- Coarse stage of a pool robot's filter: holds leaves and grit over 200 µm, up to 1 kg wet, and passes the water to a fine canister around it.
- Datum: the canister's inside floor, at its front wall.
- Canister, inside: the floor is level for 32 mm, then slopes up to a point 125 mm back and 145 mm high; above that the rear wall is nearly upright. Half width 83 mm at the floor, 102 mm at the rim, 213 mm up.
- A rounded notch enters from the rear: at the rim 113 mm wide, its front 82 mm back; at its foot, 75 mm up, 116 mm wide and 80 mm back.
- Dirty water comes over the front wall at 176 mm height; nothing may stand above that there.
- Each side wall has a window 15 mm long and 6 mm high, from 190 mm up and 29 mm back.
- Over these windows the robot's closed lid leaves 13 mm above the canister's rim.
- It must not float up, and must lift out by hand for rinsing.
- 40,000 a year.

The basket repeats the canister's shape, 4.8 mm inside it, so water leaves the coarse mesh everywhere and reaches all of the fine one.

Four panels of woven 150 µm polyester lie on the mould's core, and a PP frame 2.2 mm thick is moulded over their edges. That seals them without glue. Four slides form the windows in the frame.

The top ends at the inlet's height. There a rim reaches out to 0.3 mm from the canister, so little dirt falls between the stages, and what does meets the fine mesh. Two small ribs hold the floor off the canister's.

PP is lighter than water, so two ears hold the basket down. Each is a 2 mm blade with a 0.8 mm barb in the canister's window, and overlaps that window by at least 3 mm, which keeps dirt in. Snapping in bends a blade by about 0.8 mm over 20 mm, a strain under 1%. Pressing the ears' tips inward frees it. If they ended 5 mm below the canister's rim, 0.6 mm from its wall, no finger would get behind them, and the basket couldn't be lifted out by hand. So they stand 10 mm above the rim. There finger and thumb can bend each tip inward by about 4 mm, which draws its barb back by 0.9 mm and so out of the window, and lift. The lid still clears the tips by 3 mm.

The model, in build123d:

```python
"""Inner basket. The coarse stage. PP floats, so two ears hold it down.
Built in the robot's coordinates: the brief's datum lies at y = -54.8, z = 36.2, and the front faces -y."""

import math
from build123d import *

ADD, CUT, KEEP = Mode.ADD, Mode.SUBTRACT, Mode.INTERSECT
GAP = 0.3
DRAFT = 0.7
SIDES = (1, -1)
RIM_Z, BASKET_X, BASKET_LEAN = 249, 104, 5
BASKET = [(-61, RIM_Z), (-57, 34), (-22, 34), (72, 180), (82, RIM_Z)]
NOTCH_X, NOTCH_Y, WEIR_Z, BAND_Z, INNER_INSET, MESH_THICK, MESH_MARGIN = 54, 29, 212, 196, 7, 0.5, 0.8
EAR_Y, EAR_WINDOW, EAR_LAP = (-25, -11), (226, 232), 4  # the inner basket's barbs snap into these


def tan(degrees):
    return math.tan(math.radians(degrees))


def rect(u0, u1, v0, v1, r=0):
    return [(u0, v0, r), (u1, v0, r), (u1, v1, r), (u0, v1, r)]


def both(half):
    """A shape from its half at +u."""
    return [*half, *((-c[0], *c[1:]) for c in half[::-1] if c[0])]


def sketch(shape, inset=0):
    """The shape as a face, its edges moved in by inset."""
    if isinstance(shape, tuple):
        return Face(Wire.make_circle(shape[2] / 2 - inset, Plane((*shape[:2], 0))))
    if sum(a[0] * b[1] - a[1] * b[0] for a, b in zip(shape, [*shape[1:], shape[0]])) < 0:
        shape = shape[::-1]
    points, corners = [Vector(*c[:2]) for c in shape], []
    for k, c in enumerate(shape):
        into, out = (points[k] - points[k - 1]).normalized(), (points[(k + 1) % len(shape)] - points[k]).normalized()
        turn = math.atan2(into.cross(out).Z, into.dot(out))
        left = Vector(-into.Y - out.Y, into.X + out.X).normalized()
        at = points[k] + left * (inset / math.cos(turn / 2))
        r = max(c[2] - inset * math.copysign(1, turn), 0.2) if len(c) > 2 and c[2] else 0
        reach = r * math.tan(abs(turn) / 2)
        corners.append((at - into * reach, at + left * math.copysign(r / math.cos(turn / 2) - r, turn), at + out * reach, r))
    edges = []
    for (a, middle, b, r), following in zip(corners, [*corners[1:], corners[0]]):
        edges += [Edge.make_three_point_arc(a, middle, b)] if r else []
        edges += [Edge.make_line(b, following[0])] if (b - following[0]).length > 1e-6 else []
    return Face(Wire(edges))


def plane(axis, at):
    """The sketch plane across an axis: u, v are y, z across x; x, z across y; x, y across z."""
    return {"x": Plane.YZ.offset(at), "y": Plane.XZ.offset(-at), "z": Plane.XY.offset(at)}[axis]


def prisms(axis, start, end, *shapes, draft=0, inset=0):
    """Each shape from start to end along the axis; it narrows toward the end by the draft."""
    less, way = abs(end - start) * tan(draft), Vector(*(float(axis == a) for a in "xyz")) * (end - start)
    if not draft:
        return [Solid.extrude(plane(axis, start) * sketch(s, inset), way) for s in shapes]
    return [Solid.make_cone(s[2] / 2 - inset, s[2] / 2 - inset - less, way.length, Plane(plane(axis, start).from_local_coords(s[:2]), z_dir=way)) if isinstance(s, tuple)
            else Solid.make_loft([(plane(axis, at) * sketch(s, i)).outer_wire() for at, i in ((start, inset), (end, inset + less))], ruled=True) for s in shapes]


def pad(axis, start, end, *shapes, draft=0, inset=0, mode=ADD):
    add(prisms(axis, start, end, *shapes, draft=draft, inset=inset), mode=mode)


def pocket(axis, start, end, *shapes, draft=0, inset=0):
    pad(axis, start, end, *shapes, draft=draft, inset=inset, mode=CUT)


def above(line, inset=0):
    """All that lies over a side line, across the whole width."""
    return prisms("x", -240, 240, line, inset=inset)[0]


FRAME_WALL = 2.2


def basket_x(z, inset):
    return BASKET_X - (RIM_Z - z) * tan(BASKET_LEAN) - inset / math.cos(math.radians(BASKET_LEAN))


def basket_line(inset):
    """The side line moved in, running on past the rim."""
    line = [Vector(*c) for c in BASKET]
    line = [line[0] + (line[0] - line[1]) * 0.2, *line[1:-1], line[-1] + (line[-1] - line[-2]) * 0.6]
    corners = [(v.X, v.Y) for v in sketch([(p.X, p.Y) for p in line], inset).vertices()]
    return [min(corners, key=lambda c: math.dist(c, (p.X, p.Y))) for p in line]


def basket_body(inset, top):
    notch = both([(NOTCH_X, 140), (NOTCH_X, NOTCH_Y, 48)])
    with BuildPart() as body:
        pad("y", -100, 120, both([(basket_x(20, inset), 20), (basket_x(top, inset), top)]))
        add(above(basket_line(inset)), mode=KEEP)
        pocket("z", RIM_Z + 10, 60, notch, inset=-inset, draft=-DRAFT)
    return body.part


def panels(inset):
    """Corners of the mesh in the inner faces at +x: side, front and floor."""
    inset += FRAME_WALL
    line = basket_line(inset)

    def at(a, b, z):
        return basket_x(z, inset), line[a][0] + (line[b][0] - line[a][0]) * (z - line[a][1]) / (line[b][1] - line[a][1]), z

    def on_floor(x, y):
        return x, y, line[2][1] + (y - line[2][0]) * (line[3][1] - line[2][1]) / (line[3][0] - line[2][0])

    foot, knee, x, y = line[1][1], line[3][1], NOTCH_X + inset + 2.5, NOTCH_Y - inset - 2.5
    notch = [on_floor(x, line[3][0]), on_floor(x, y + 32), on_floor(x - 32, y)]
    return {"side": [at(0, 1, BAND_Z), at(0, 1, foot), at(2, 3, foot), at(2, 3, knee), at(3, 4, BAND_Z)],
            "front": [at(0, 1, foot), at(0, 1, BAND_Z - 10)], "floor": [at(2, 3, foot), at(2, 3, knee), *notch]}


def basket_windows(inset, which):
    """The windows' prisms, from inside the wall outward."""
    corners, bar = panels(inset), 4.5
    if which == "front":
        half = [(c[0], c[2], 6) for c in corners["front"]]
        return prisms("y", -40, -200, *([(s * c[0], *c[1:]) for c in (*half, (-2, half[-1][1], 6), (-2, half[0][1], 6))] for s in SIDES), inset=bar)
    if which == "floor":
        half = [(c[0], c[2]) for c in corners["floor"]]  # cut level, so that the sloping floor ends in a blunt edge
        return prisms("y", corners["floor"][0][1], 200, *([(s * c[0], c[1]) for c in (*half, (-2, half[-1][1]), (-2, half[0][1]))] for s in SIDES), inset=bar)
    return prisms("x", which * 70, which * 200, [(c[1], c[2], 6) for c in corners["side"]], inset=bar)


def basket_walls(inset, top):
    with BuildPart() as body:
        add(basket_body(inset, top))
        add(basket_body(inset + FRAME_WALL, top + 5), mode=CUT)
        for which in (1, -1, "front", "floor"):
            add(basket_windows(inset, which), mode=CUT)
        add(meshes(inset), mode=CUT)
    return body.part


def basket_rim(outside, inside, low, top):
    return basket_body(outside, top).cut(basket_body(inside, top + 5), *prisms("z", 0, low, rect(-200, 200, -200, 200)))


def ear(side):
    """It lies on the canister's wall, where it covers the window, and its barb reaches 0.8 into that. Its tip stands above the rim, where finger and thumb bend it inward to free the barb."""
    def at(z, out):
        return side * (basket_x(z, FRAME_WALL) + out), z

    low, catch, top, thick = EAR_WINDOW[0] - EAR_LAP, EAR_WINDOW[1] - GAP, RIM_Z + 10, 2
    blade = [at(WEIR_Z, -GAP), at(low, -0.05), at(catch + EAR_LAP, -0.05), at(top, -0.6), at(top, -0.6 - thick), at(catch + EAR_LAP, -0.05 - thick), at(WEIR_Z, -GAP - thick)]
    width = prisms("z", WEIR_Z, top + 5, rect(side * 80, side * BASKET_X, EAR_Y[0] - EAR_LAP, EAR_Y[1] + EAR_LAP), draft=DRAFT)[0]
    return [prisms("y", -60, 60, blade)[0] & width, *prisms("y", *EAR_Y, [at(catch - 5, -0.3), at(catch - 0.6, 0.8), at(catch, 0.8), at(catch, -0.3)])]


def mesh_plane(inset, which, side=1):
    """Where a flat mesh lies in its wall, flush with the inside."""
    corners = [Vector(side * x, y, z) for x, y, z in panels(inset)[which]]
    a, b = corners[:2]
    across = corners[2] - b if which == "side" else Vector(1, 0, 0)
    normal = across.cross(b - a).normalized()
    inward = normal * math.copysign(1, normal.dot(Vector(0, -10, 150) - a))
    flipped = which == "side" and side < 0
    return Plane(Vector(a.X * (which == "side"), a.Y, a.Z) - inward * MESH_THICK * (not flipped), across, -inward if flipped else inward)


def mesh_outline(inset, which):
    flat = [tuple(mesh_plane(inset, which).to_local_coords(Vector(*c)))[:2] for c in panels(inset)[which]]
    return [(*c, 2) for c in (flat if which == "side" else both(flat))]


def make_mesh(inset, which):
    with BuildPart() as part:
        pad("z", 0, MESH_THICK, mesh_outline(inset, which), inset=MESH_MARGIN)
    return part.part


def meshes(inset):
    """They lie on the mould's core, and the frame is moulded over their edges."""
    return [mesh_plane(inset, which, s).location * make_mesh(inset, which) for which, s in (("side", 1), ("side", -1), ("front", 1), ("floor", 1))]


foot = BASKET[1][1] + FRAME_WALL
with BuildPart() as part:
    add(basket_walls(INNER_INSET, WEIR_Z))
    add(basket_rim(FRAME_WALL + GAP, INNER_INSET + 1, WEIR_Z - FRAME_WALL, WEIR_Z))
    pad("z", foot + INNER_INSET - 1, foot, *(rect(x - 1, x + 1, -42, -28) for x in (-55, 55)), draft=1)
    add([*ear(1), *ear(-1)])

result = part.part
```
